A square aluminium tube, 16 mm outside with 1.5 mm walls, carries a drone's water hose. It is bolted through from top to bottom in three places: an M6 screw in the middle and an M4 bolt 81 mm to each side. Tightening them would crush the tube, so each needs a support inside it that slides in from the open end and lets any of the three screws pass. The M6 screw clamps with up to 6 kN. The tube hangs in spray. The yearly number is 450, and one size should serve all three places.

The room inside is 13 mm square. A round piece 12 mm in diameter slides along it and stays close to the middle without being turned to fit. Its length is 12.8 mm: the 0.2 mm of play lets it in, and the tube's walls spring in by that much before they bear on it.

A 7 mm bore passes the M6 screw, and the M4 bolts with room to spare, so there is only one part to stock. The ring that remains has 75 mm² of metal, and 6 kN puts 80 MPa on it, well within 6061-T6.

It is sawn from drawn tube and tumbled to take off the burrs. Aluminium against the aluminium bar avoids a corroding pair in the wet.

The part in FreeCAD (millimetres):

```python
"""Anchor spacer. Slides into the bar and takes a bolt's clamping force."""

import FreeCAD as App
import Part
from FreeCAD import Vector

ANCHOR_W = 16
ANCHOR_WALL = 1.5
ANCHOR_SPACER_D, ANCHOR_SPACER_WALL, ANCHOR_SPACER_L = 12, 2.5, ANCHOR_W - 2 * ANCHOR_WALL - 0.2
d = ANCHOR_SPACER_D
bore = ANCHOR_SPACER_D - 2 * ANCHOR_SPACER_WALL
length = ANCHOR_SPACER_L

sleeve = Part.makeCylinder(d / 2, length)
sleeve = sleeve.cut(Part.makeCylinder(bore / 2, length + 2, Vector(0, 0, -1)))

result = sleeve
Part.show(result)
```
